At the top of a stack on a clockwork pendant sits a small wheel that is meant to be recognised as a clock's escape wheel. It drives nothing; a fingertip spins it and may press on its rim with 10 N. It runs on a journal 3.45 mm in diameter and 1.35 mm long, between a 5 mm flange below and a 4.5 mm screw head above, and should have 0.15 mm of end float. Neighbouring pieces at its height come to within 7.8 mm of the axis, and another wheel turns 1.5 mm below it. Sweat and sleeves reach it. Plan for 200 a year.

The journal less the float gives a thickness of 1.2 mm. I use brass sheet, and since the teeth mesh with nothing the laser cuts the wheel complete; only the bore is reamed, to 3.5 mm. A small countersink clears the corner at the journal's foot.

Fifteen slanted club teeth make it read as an escape wheel. They reach a radius of 6.2 mm, which leaves 1.6 mm to the neighbours.

Four spokes 1.1 mm wide join a 0.8 mm rim to a hub of 2.6 mm radius, just larger than the flange it rests on. With 10 N on the rim over one spoke, the moment is 10 × 2.7 = 27 Nmm and the stress 27 / 0.264 mm³ = 102 MPa. In 0.8 mm sheet it would be about 230 MPa. A full thumb would still bend it.

CAD program (CadQuery, mm):

```python
"""Escape wheel."""

import cadquery as cq

ESCAPE_T = 1.2
BORE_D = 3.5
BORE_EDGE = 0.1  # the bore is countersunk to clear the corner at the journal's foot
ESCAPE_FILLET = 0.15
ESCAPE_TEETH, ESCAPE_PHASE, ESCAPE_RIM_R, ESCAPE_RIM_W, ESCAPE_HUB_R, ESCAPE_SPOKE_W = 15, 8, 5.3, 0.8, 2.6, 1.1
ESCAPE_TOOTH = [(5, -0.45), (5.85, -0.35), (6.2, 0.45), (5, 0.35)]

rim = cq.Workplane("XY").circle(ESCAPE_RIM_R).circle(ESCAPE_RIM_R - ESCAPE_RIM_W).extrude(ESCAPE_T)
hub = cq.Workplane("XY").circle(ESCAPE_HUB_R).extrude(ESCAPE_T)
spoke = cq.Workplane("XY").rect(2 * ESCAPE_RIM_R - ESCAPE_RIM_W, ESCAPE_SPOKE_W).extrude(ESCAPE_T)
spokes = spoke.union(spoke.rotate((0, 0, 0), (0, 0, 1), 90))

# Blend the spokes into the hub and the inside of the rim
inside = ESCAPE_RIM_R - ESCAPE_RIM_W / 2
wheel = (
    rim.union(hub)
    .union(spokes)
    .edges("|Z")
    .edges(cq.selectors.BoxSelector((-inside, -inside, 0), (inside, inside, ESCAPE_T)))
    .fillet(ESCAPE_FILLET)
)

tooth = cq.Workplane("XY").polyline(ESCAPE_TOOTH).close().extrude(ESCAPE_T)
for i in range(ESCAPE_TEETH):
    wheel = wheel.union(tooth.rotate((0, 0, 0), (0, 0, 1), ESCAPE_PHASE + i * 360 / ESCAPE_TEETH))

result = (
    wheel.faces("<Z")
    .workplane(origin=(0, 0, 0))
    .cskHole(BORE_D, BORE_D + 2 * BORE_EDGE, 90)
)
```
